A sheet hood over the motor end of a robot arm needs its rear end closed against oil mist, while the arm's round mounting flange, 72 mm in diameter, passes through that end and the hood must still lift straight up with the flange in place. From the flange's centre the hood's outside runs 63 mm to each side, from 75.5 mm below to 63.5 mm above, and then slopes in to a flat top 76 mm wide at 92.5 mm above, with its bends at about 4 mm outside radius. A solid arm plate 123 mm wide stands 0.3 mm inside this end, from the hood's lower edge to 42 mm above that centre. Hood, flange and plate roll together; 300 are needed a year.

The hood comes off upward, so the opening must run out through the bottom edge. I cut a slot 74 mm wide with a rounded top, which leaves 1 mm round the flange. The arm plate just inside covers the slot below the flange, and nothing rubs because all three roll together.

Two legs 26 mm wide remain beside the slot. They are held along their whole outer edge once the wall is welded to the hood, so 1.21 mm sheet is stiff enough.

The outline matches the hood's outside, with its four upper corners rounded to 4.2 mm like the bends. The weld can then be ground flush and painted with the hood. The piece is flat DC01, so laser cutting finishes it in one step.

The part in OpenSCAD (millimetres):

```openscad
// Hood back. Its outer face lies on x = 0, and z = 0 is the arm's axis, 42 below the flange's centre.

$fn = 180;

SHEET = 1.21;
ROLL_RISE = 42;  // the flange's centre lies this far above the arm's axis
SPINDLE_FLANGE = 72;
HOOD_Y = 63;
HOOD_Z = [-33.5, 134.5];
HOOD_SHOULDER = 105.5;
HOOD_CROWN = 38;
HOOD_OUTLINE = [
    [HOOD_Y, HOOD_Z[0]], [HOOD_Y, HOOD_SHOULDER], [HOOD_CROWN, HOOD_Z[1]],
    [-HOOD_CROWN, HOOD_Z[1]], [-HOOD_Y, HOOD_SHOULDER], [-HOOD_Y, HOOD_Z[0]]
];

module rounded(r) {
    offset(r = r) offset(delta = -r) children();
}

// The hood's outline, with rounded shoulders and crown and square feet.
module hood_outline(r) {
    hull() {
        rounded(r) polygon(HOOD_OUTLINE);
        translate([-HOOD_Y, HOOD_Z[0]]) square([2 * HOOD_Y, r]);
    }
}

// An end wall of the hood, notched from below.
module hood_end(x, notch_y, notch_z, radius) {
    notch_height = 4 * notch_y + 2 * notch_z;
    translate([x, 0, 0])
        rotate([90, 0, 90])
            linear_extrude(SHEET)
                difference() {
                    hood_outline(3 + SHEET);
                    translate([-notch_y, notch_z - notch_height])
                        rounded(radius) square([2 * notch_y, notch_height]);
                }
}

hood_end(-SHEET, SPINDLE_FLANGE / 2 + 1, ROLL_RISE + SPINDLE_FLANGE / 2 + 1, SPINDLE_FLANGE / 2);
```
